When a driverless vehicle stops at a station, a charger presses two sliding contacts against its side. This is the vehicle's contact for one pole.

- Current: 40 A at 24 V.
- It lies on a flat plastic plate, in an opening 146 mm wide and 60 mm high in a 5 mm steel wall. The plate touches the wall's inner face.
- From the opening's centre, the two poles' centrelines are 14 mm up and 14 mm down.
- M5 countersunk screws, 45 mm to each side of the centre, clamp it onto two brass sleeves; the current leaves through one of them.
- Carts and their castors pass 20 mm or more outside the wall.
- The sliding contact must not catch on anything.
- 480 a year.

Copper, because the face must stay a good contact while it is rubbed bare. Aluminium would cover itself with an insulating oxide.

The bar is 130 by 18 mm. It leaves 8 mm to the steel at each end, 7 mm above or below, and 10 mm to the other pole. At 5 mm thick it lies level with the outside of the wall, so neither a cart nor the charger's contact meets an edge that stands out. Even at a screw hole it carries 40 A at under 1 A/mm², so heating plays no part.

The screw heads need 2.9 mm of depth and end level with the face. The bar is laser cut and countersunk, and is left bare.

The model, in FreeCAD:

```python
"""Charging bar. Its origin is in the middle of its back, on the plastic plate; x runs level along the wall and z points out of it."""

import FreeCAD as App
import Part
from FreeCAD import Vector

WALL = 5
CLEAR = {3: 3.4, 4: 4.5, 5: 5.5, 6: 6.6, 8: 9, 10: 11}  # ISO 273 clearance holes
SINK = 2.24  # ISO 10642 head, in thread diameters
CHARGE_BAR = (130, 18)
CHARGE_BOLTS = 90
DOWN = Vector(0, 0, -1)
BOTH = (1, -1)


def holes(d, spots, way, depth, sink=0):
    """Holes that enter at the spots, with a 90 degree countersink if it is given."""
    tools = [Part.makeCylinder(d / 2, depth, spot, way) for spot in spots]
    if sink:
        tools += [Part.makeCone(sink / 2, d / 2, (sink - d) / 2, spot, way) for spot in spots]
    return tools


def sunk(m, spots, way, depth):
    return holes(CLEAR[m], spots, way, depth, SINK * m)


length, width = CHARGE_BAR
bar = Part.makeBox(length, width, WALL, Vector(-length / 2, -width / 2, 0))
bar = bar.cut(sunk(5, [Vector(s * CHARGE_BOLTS / 2, 0, WALL) for s in BOTH], DOWN, WALL))

result = bar.removeSplitter()
Part.show(result)
```
